- The tail fin that ends a toy whale's swinging tail; it trails freely and gives the tail its look.
- Datum: its hinge's upright axis; heights from the whale's keel, mm.
- Link ahead: two round ears of radius 4, inner faces at z = 33.5 and 42.9; half width there 8.3. Swing ±17°, stopped against that link's rear edge.
- Pin: 2 mm, knurled under its head, pressed in from above; it must turn with this piece.
- Foam float, 6 mm thick, lies 4 to 14 mm behind the hinge and goes in from the front.
- Loads: 70 N pull in line with the tail; 10 N across the end at full swing.
- Room: 90 mm behind the hinge, 135 mm wide.
- Children grab it here. 200,000 a year, at most two slides.

I make the flukes 94 mm across and end them 51 mm behind the hinge, well inside the room. A longer piece would only give a sideways push more lever on the hinge: 10 N at 51 mm is already 510 N mm.

They are one ABS moulding. The blades are solid, 4 mm thick at the middle and 1.3 mm at the tips, and part along their chords. The root is an oval stock that fairs into them, hollowed from the front by a single slide to a 1.3 mm wall, which makes room for the float. Behind each tongue a pad runs on along the middle. There the wall is up to 4.5 mm thick and the room only 4.9 to 5.1 mm high, so the 6 mm foam goes in squeezed by about 1 mm.

Two tongues reach between the ears with 0.3 mm of play. Each has a nose of radius 2.8 mm and is 1.8 mm thick, so beside the larger hole half the pull gives 35 / ((5.6 - 2.1) x 1.8) = 5.6 MPa. The upper hole is 1.98 mm and holds the pin; the lower is 2.1 mm, so the pin passes it freely. Both run vertically and need no slide.

The part in CadQuery (millimetres):

```python
"""Flukes. The tables give x from the whale's nose; the piece itself is drawn with its hinge, at 299 there, on x = 0."""

import math
import cadquery as cq

THIN = 1.3  # wall of the hollow stock
TAIL = (  # x, half width, keel, widest line, crown
    (150, 24, 7, 30, 61.4),
    (165, 22.3, 10.3, 31.5, 60.4),
    (199, 18, 17, 35, 57.8),
    (223, 15.2, 20.5, 36, 55.2),
    (244, 13, 23.3, 36.5, 52.7),
    (265, 11.2, 25.8, 37, 50.3),
    (283, 9.8, 28.2, 37.5, 48),
    (299, 8.3, 30.6, 38, 45.7),
    (310, 7.2, 32.3, 38, 44.1),
)
TAIL_FULLNESS = 2.15
FLUKE = (  # y, leading edge, trailing edge, height of the chord, thickness
    (0, 303, 331.5, 38.2, 4),
    (6, 304, 334, 38.3, 4),
    (13, 310.3, 338, 38.9, 3.8),
    (25, 317.5, 343, 40.3, 3.3),
    (36, 326, 346.5, 41.7, 2.7),
    (43, 335, 349, 42.7, 2.1),
    (46, 342, 350, 43.2, 1.7),
    (47, 347, 349.3, 43.4, 1.3),
)
STOCK = (  # the root of the flukes: x, half width, keel, widest line, crown, how far it spreads into the flukes, fullness
    (290, 9.5, 29.5, 38, 47, 0, 2.15),
    (303, 9, 31.3, 38, 45.3, 0, 2.15),
    (310, 8.5, 32.5, 38, 44.1, 1.8, 1.7),
    (318, 6.5, 34, 38, 42.8, 4.5, 1.3),
    (326, 3.5, 35.5, 38, 41.2, 3.5, 1.25),
    (331, 1, 37.3, 38, 39, 0.5, 1.25),
)
HINGE_X = (165, 199, 223, 244, 265, 283, 299)
SWING = 17
EAR_R = (7, 6, 5.5, 5, 4.5, 4.2, 4)
EDGE_SWEEP = (32, 33, 32, 29, 24, 14, -6)  # how far the side of a rear edge lies ahead of its hinge, in degrees
EDGE_HOLLOW = 12  # the edge leaves the ear this much steeper than its chord
EAR_GAP = 0.4
EAR_PLAY = 0.3  # between an ear and its tongue
EAR_TOP, EAR_BOTTOM = 2.8, (3.7, 3.4, 3.2, 3, 2.9, 2.9, 2.9)  # thickness of the ears at the pin
TONGUE_R, TONGUE_FLARE = (4, 4.2, 4, 3.7, 3.4, 3.1, 2.8), (20, 22, 22, 22, 22, 22, 12)
TONGUE_T, TONGUE_DRAFT = (2, 2, 2, 1.8, 1.8, 1.8, 1.8), 0.6
PIN_D = 2
PIN_SLIP = 0.1
KNURL_PRESS = 0.02  # a plain shank's press; the knurl bites deeper


def blend(rows, x, warp=float):
    """The row at x, on curves through the given rows that never overshoot them."""
    knots = [warp(r[0]) for r in rows]
    k = min(max(sum(r[0] <= x for r in rows) - 1, 0), len(rows) - 2)
    rates = [[(v - u) / (q - p) for u, v in zip(a[1:], b[1:])] for a, b, p, q in zip(rows, rows[1:], knots, knots[1:])]
    slopes = [[2 * p * q / (p + q) if p * q > 0 else 0 for p, q in zip(rates[max(i - 1, 0)], rates[min(i, len(rates) - 1)])] for i in (k, k + 1)]
    h = knots[k + 1] - knots[k]
    t = (warp(x) - knots[k]) / h
    return [(1 + 2 * t) * (1 - t) ** 2 * a + t * (1 - t) ** 2 * h * p + t * t * (3 - 2 * t) * b + t * t * (t - 1) * h * q
            for a, b, p, q in zip(rows[k][1:], rows[k + 1][1:], *slopes)]


def steps(a, b, count):
    return [a + (b - a) * k / (count - 1) for k in range(count)]


def rise(run, degrees):
    return run * math.tan(math.radians(degrees))


def arch_points(half, high, fullness, shares, lean=0.0):
    """Points (y, z) at these shares of the way over an arch from +half to -half, and the arch's length. Fullness 2 is an ellipse."""
    fine = []
    for t in steps(0, math.pi, 301):
        up = abs(math.sin(t)) ** (2 / fullness)
        y = (half - lean * up) * math.copysign(abs(math.cos(t)) ** (2 / fullness), math.cos(t))
        fine.append((y, high * up))
    run = [0]
    for a, b in zip(fine, fine[1:]):
        run.append(run[-1] + math.dist(a, b))
    spots = [(min(sum(r <= s * run[-1] for r in run), len(run) - 1), s * run[-1]) for s in shares]
    return [[a + (b - a) * (s - run[i - 1]) / (run[i] - run[i - 1]) for a, b in zip(fine[i - 1], fine[i])] for i, s in spots], run[-1]


def arch(x, y, z, half, high, fullness, draft=0.0, spans=12):
    """Half a section across x, that stands on (y, z) and leans in by its draft."""
    lean = min(rise(abs(high), draft), half / 2)
    points, length = arch_points(half, high, fullness, steps(0, 1, spans + 1), lean)
    ways = [cq.Vector(0, -lean, way * high).normalized() * (length / spans) for way in (1, -1)]
    return cq.Edge.makeSpline([cq.Vector(x, y + u, z + v) for u, v in points], ways, parameters=list(range(spans + 1)), scale=False)


def oval_body(rows, start, end, wall=0.0, shift=0.0):
    """A smooth solid along x through rows like STOCK's, moved by shift."""
    sections = []
    for x in steps(start, end, 8):
        half, keel, mid, crown, *fairing = blend(rows, x)
        spread, fullness = fairing if not wall else (0, TAIL_FULLNESS)
        halves = [arch(x + shift, 0, mid, half + spread - wall, high, fullness) for high in (crown - wall - mid, keel + wall - mid)]
        sections.append(cq.Wire.assembleEdges(halves))
    return cq.Workplane(obj=cq.Solid.makeLoft(sections))


def blade_row(rows, y):
    return blend(rows, min(abs(y), rows[-1][0]), lambda v: -math.sqrt(rows[-1][0] + 0.1 - v))


def blade(rows, shift=0.0):
    """A fin along y through rows like FLUKE's, from tip to tip."""
    tip, sections = rows[-1][0], []
    for t in steps(-1.5, 1.5, 41):
        y = tip * math.sin(t)
        front, rear, z, thick = blade_row(rows, y)
        halves = [arch(y, -(front + rear) / 2 - shift, z, (rear - front) / 2, way * thick / 2, 2.4, 20, spans=16) for way in (1, -1)]
        sections.append(cq.Wire.assembleEdges(halves).rotate(cq.Vector(0, 0, 0), cq.Vector(0, 0, 1), 90))
    return cq.Workplane(obj=cq.Solid.makeLoft(sections))


def polar(r, degrees):
    return cq.Vector(r * math.cos(math.radians(degrees)), r * math.sin(math.radians(degrees)), 0)


def edge_corner(k):
    """Where the rear edge at hinge k leaves the side, measured from that hinge."""
    half = blend(TAIL, HINGE_X[k])[0]
    for _ in range(3):
        half = blend(TAIL, HINGE_X[k] - rise(half, EDGE_SWEEP[k]))[0]
    return cq.Vector(-rise(half, EDGE_SWEEP[k]), half, 0)


def ahead_of(k, swing=0.0, gap=0.0, z0=-20, z1=90):
    """All that lies ahead of the rear edge at hinge k, and what that edge sweeps as it swings."""
    corner, r = edge_corner(k), EAR_R[k]
    leave = EDGE_SWEEP[k] + math.degrees(math.asin(r / corner.Length)) + EDGE_HOLLOW * (r / EAR_R[0]) ** 2
    start, way = polar(r, leave - swing), polar(1, leave - swing + 90)
    corner = polar(corner.Length, math.degrees(math.atan2(corner.y, corner.x)) - swing)
    flank = cq.Edge.makeTangentArc(start, way, corner)
    middle = flank.positionAt(0.5)
    out = corner + flank.tangentAt(1) * 3
    base = cq.Workplane("XY", origin=(0, 0, z0))
    half = (
        base.moveTo(start.x, start.y)
        .threePointArc((middle.x, middle.y), (corner.x, corner.y))
        .lineTo(out.x, out.y)
        .lineTo(out.x, 60)
        .lineTo(-200, 60)
        .lineTo(-200, 0)
        .lineTo(0, 0)
        .close()
        .extrude(z1 - z0)
    )
    ear = cq.Workplane("XY", origin=(0, 0, z0)).circle(r + gap).extrude(z1 - z0)
    return half.mirror("XZ", union=True).union(ear)


def ear_faces(k):
    """Heights of the inner faces of the lower and the upper ear at hinge k."""
    _, keel, _, crown = blend(TAIL, HINGE_X[k])
    return keel + EAR_BOTTOM[k], crown - EAR_TOP


def pin_hole(z0, z1, d):
    return cq.Workplane("XY", origin=(0, 0, min(z0, z1))).circle(d / 2).extrude(abs(z1 - z0))


def tongue_faces(k, side):
    """Heights of the outer and the inner face of the upper (1) or lower (-1) tongue at hinge k."""
    outer = ear_faces(k)[side > 0] - side * EAR_PLAY
    return outer, outer - side * TONGUE_T[k]


def tongue_plan(k, reach, z0=-20):
    """A round nose on the axis of hinge k, whose flanks flare toward the stock's wall."""
    start = polar(TONGUE_R[k], 90 + TONGUE_FLARE[k])
    wide = start.y + rise(reach - start.x, TONGUE_FLARE[k])
    return (
        cq.Workplane("XY", origin=(0, 0, z0))
        .moveTo(start.x, start.y)
        .threePointArc((-TONGUE_R[k], 0), (start.x, -start.y))
        .lineTo(reach, -wide)
        .lineTo(reach, wide)
        .close()
    )


def swept_ahead(k):
    """All that lies ahead of the front edge of the link behind hinge k."""
    return ahead_of(k, SWING, EAR_GAP)


def spine(k, side):
    """The pad inside the stock that carries the tongue of hinge k. Its face is drafted for a core drawn forward."""
    z = tongue_faces(k, side)[1]
    return (
        cq.Workplane("XZ")
        .polyline([*[(u, z - side * rise(u, TONGUE_DRAFT)) for u in (-30, 60)], (60, z + side * 30), (-30, z + side * 30)])
        .close()
        .extrude(40, both=True)
        .intersect(tongue_plan(k, 50).extrude(120))
    )


def tongue(k, side):
    """The spine's front end, which reaches in between the ears ahead. Its outer face is drafted too."""
    under_ear = (
        pin_hole(0, -side * 2 * TONGUE_T[k], 2 * (EAR_R[k] + 2))
        .rotate((0, 0, 0), (0, 1, 0), -side * TONGUE_DRAFT)
        .translate((0, 0, tongue_faces(k, side)[0]))
    )
    return spine(k, side).intersect(under_ear)


def tongue_hole(k, side):
    outer, inner = tongue_faces(k, side)
    return pin_hole(inner - side * 0.1, outer + side * 20, PIN_D - KNURL_PRESS if side > 0 else PIN_D + PIN_SLIP)


def stock_body(wall=0.0):
    return oval_body(STOCK, STOCK[0][0] + 3 - wall, STOCK[-1][0] - 3.5 * wall, wall, -HINGE_X[-1])


k = len(HINGE_X) - 1
room = stock_body(THIN).cut(spine(k, 1)).cut(spine(k, -1))
flukes = blade(FLUKE, -HINGE_X[k]).union(stock_body()).cut(swept_ahead(k)).cut(room)
for side in (1, -1):
    flukes = flukes.union(tongue(k, side)).cut(tongue_hole(k, side))

result = flukes
```
